- A fuse switch sits above the plug of a busbar tap-off unit. This conductor takes phase L1 from plug to switch: 250 A, 690 V AC, live whenever the unit is plugged in, with no fuse before it.
- Datum: y from the middle of L1's trunking bar, z from the tops of the trunking's rails.
- Plug end: two fingers, 25 mm wide, clamp it from both sides, 5 mm apart; tops at z = 11, M6 screws at z = 4 and -11.
- Support: an insulating boss with an M6 thread at y = -26 and a notch 28 mm wide at y = -72.5, both at z = 23.5.
- Switch end: a 25 mm wide strap, top at z = 179, M10 bolt at y = -57. A screw head 6.6 mm across stands on it at y = -39. The switch is slid in under this joint, toward -y.
- Way up: between the earthed wall at y = -141 and the switch at y = -82.8.
- Neighbouring phases: 57 mm to the side.
- We need 2,000 a year.

The switch stands over the plug, so the conductor has to go round its end. I bend it from 25 x 5 mm copper bar: up from the fingers, back along the insulator, up at y = -94.5 and in over the strap.

The full section carries 250 / 125 = 2.0 A/mm². Beside the 6.2 mm hole at the boss it is 250 / 94 = 2.7 A/mm². Over some 346 mm the loss is about 3 W (0.0175 x 0.346 / 125 x 250²). The 25 mm width leaves 32 mm to the next phase.

The rise keeps 44 mm from the earthed wall and 9 mm from the switch. The upper end lies on top of the strap, so the switch can slide in under it. It stops at y = -44.5, 2.2 mm short of the screw's head.

The close 6.2 mm hole places the link on its boss. The bar is tinned, then epoxy-coated between the joints, as no fuse protects this stretch.

CAD program (build123d, mm):

```python
"""Phase link L1. The brief's datum, the middle of L1's trunking bar and the rails' tops, lies at y = 144.5, z = 153 here."""

from build123d import *

SHEET = 1.5
CLEAR = {3.5: 4, 5: 5.5, 6: 6.6, 8: 9, 10: 11}
LOCATING_SLOT = (8, 6.2)  # only the 6.2 is used here: the close round hole for M6 at the boss
TOP, FLOOR = 370, 155
FRONT = 2
CHEEK_RIB = 22
TRUNKING_W = 240
TRUNKING_Y = FRONT + CHEEK_RIB + 0.5 + TRUNKING_W / 2
SWITCH_X, SWITCH_Y, POLE = 36, 180, 57
POLES = (-POLE, 0, POLE)
BAR_W, BAR_T, BAR_END = 25, 5, 12.5
TERMINAL_Y = 92.5
STRAP_TOP = -38
PHASES_X = [SWITCH_X + x for x in POLES]
NEUTRAL_X, EARTH_X = SWITCH_X - 2 * POLE, -120
BUS_PITCH = 34
EARTH_LEAD = 10  # earth makes first and parts last
PLUGS = [(x, TRUNKING_Y + (k - 2) * BUS_PITCH, EARTH_LEAD * (k == 0)) for k, x in enumerate([EARTH_X, NEUTRAL_X, *PHASES_X])]
PLUG_TOP = FLOOR + 9
PLUG_BOLTS = (7, 22)
PLUG_LAP = 31
LINK_DROP_Y = 50
LINK_BOSS_H, LINK_BOSS_BACK = 20, 26
BAR_Z = TOP + STRAP_TOP
ADD = Mode.ADD
CUT = Mode.SUBTRACT
WAY = {"X": (1, 0, 0), "Y": (0, 1, 0), "Z": (0, 0, 1)}


def about(size, middle=0):
    return middle - size / 2, middle + size / 2


def square_to(axis, at):
    return {"X": Plane.YZ.offset(at), "Y": Plane.XZ.offset(-at), "Z": Plane.XY.offset(at)}[axis]


def prism(axis, points, span, radii=(), mode=ADD):
    """An outline with a radius at each corner, extruded along the axis."""
    with BuildSketch(square_to(axis, min(span))) as outline:
        Polygon(*points, align=None)
        for point, radius in zip(points, radii):
            if radius:
                fillet(outline.vertices().sort_by_distance((*point, 0))[0], radius)
    extrude(outline.sketch, abs(span[1] - span[0]), dir=WAY[axis], mode=mode)


def strip(axis, points, span, thick, radius=None):
    """Bent sheet: the middle of its thickness runs through the points."""
    radius, ends = radius or thick, [Vector(p) for p in points]
    ways = [(b - a).normalized() for a, b in zip(ends, ends[1:])]
    sides = {1: [], -1: []}
    for point, a, b in zip(ends, [ways[0], *ways], [*ways, ways[-1]]):
        mitre, turn = Vector(-a.Y - b.Y, a.X + b.X) * (thick / 2 / (1 + a.dot(b))), a.cross(b).Z
        for side, edge in sides.items():
            at = point + mitre * side
            edge.append(((at.X, at.Y), 0 if abs(turn) < 1e-9 else radius + thick * (turn * side < 0)))
    outline, radii = zip(*sides[-1], *reversed(sides[1]))
    prism(axis, outline, span, radii)


def holes(axis, points, d, span):
    with BuildSketch(square_to(axis, min(span))) as circles:
        with Locations(*points):
            Circle(d / 2)
    extrude(circles.sketch, abs(span[1] - span[0]), dir=WAY[axis], mode=CUT)


def from_plug(plug, route, fixings):
    """A bar's route (y, z), rising from between a pair of fingers, and its holes (axis, y, z, d)."""
    _, y, lead = plug
    return [(y, PLUG_TOP - lead - PLUG_LAP), (y, route[0][1]), *route], [*[("Y", y, PLUG_TOP - lead - z, CLEAR[6]) for z in PLUG_BOLTS], *[("Z", *hole) for hole in fixings]]


def phase_link(phase):
    """Along the insulator, up the near end, and back to the switch."""
    plug, terminal = PLUGS[1 + phase], SWITCH_Y - TERMINAL_Y
    low, high = FLOOR + SHEET + LINK_BOSS_H + BAR_T / 2, BAR_Z + BAR_T / 2
    route = [(LINK_DROP_Y, low), (LINK_DROP_Y, high), (terminal + BAR_END, high)]
    return from_plug(plug, route, [(plug[1] - LINK_BOSS_BACK, low, LOCATING_SLOT[1]), (terminal, high, CLEAR[10])])


def bent_bar(route, fixings):
    with BuildPart() as bar:
        strip("X", route, about(BAR_W), BAR_T)
        for axis, y, z, d in fixings:
            along_bar, middle = (z, y) if axis == "Y" else (y, z)
            holes(axis, [(0, along_bar)], d, about(BAR_T, middle))
    return bar.part


result = bent_bar(*phase_link(1))
```
